- Passes welding current from a pair of clamping jaws to the copper tube that guides the wire.
- Datum: the jaws' common axis and the middle of their height.
- Jaws: brass, 52 mm high, bored 35 mm together, with a 2 mm gap between the halves. Two screws draw them shut.
- Tube: 20 mm outside, upright in the jaws; it must be gripped firmly and come out for service.
- Current: up to 800 A, warm surroundings, flux dust.
- Yearly need: 30.

Current needs contact over a large area, and a solid ring would grip the tube only if its bore were exact. The sleeve is therefore slit along one side, 2 mm wide, and the jaws squeeze it shut on the tube. The slit goes at the gap between the jaws, so their pull closes it.

Turned from C360 brass bar, it is 35 mm outside and 20 inside, matching jaws and tube. The contact area within the jaws is (62.8 - 2) x 52 = 3160 mm², so 800 A means 0.25 A/mm² across the joint.

It is 55 mm long: the jaws' full height, with 3 mm standing out at the top, where the edge has a 0.5 mm chamfer. With the jaws' screws slackened, the tube comes free.

The part in CadQuery (millimetres):

```python
"""Contact sleeve. Slit, so that the jaws squeeze it shut on the contact tube."""

import cadquery as cq

JAW_H = 52
JAW_BORE = 35
SLEEVE_PROUD = 3
SLEEVE_SLIT = 2
TUBE_D = 20

length = JAW_H + SLEEVE_PROUD
base = cq.Workplane("XY", origin=(0, 0, -JAW_H / 2))

slit = base.center(-JAW_BORE / 2, 0).rect(JAW_BORE, SLEEVE_SLIT).extrude(length)

sleeve = (
    base.circle(JAW_BORE / 2)
    .extrude(length)
    .faces(">Z")
    .edges()
    .chamfer(0.5)
    .faces(">Z")
    .workplane()
    .hole(TUBE_D)
    .cut(slit)
)

result = sleeve
```
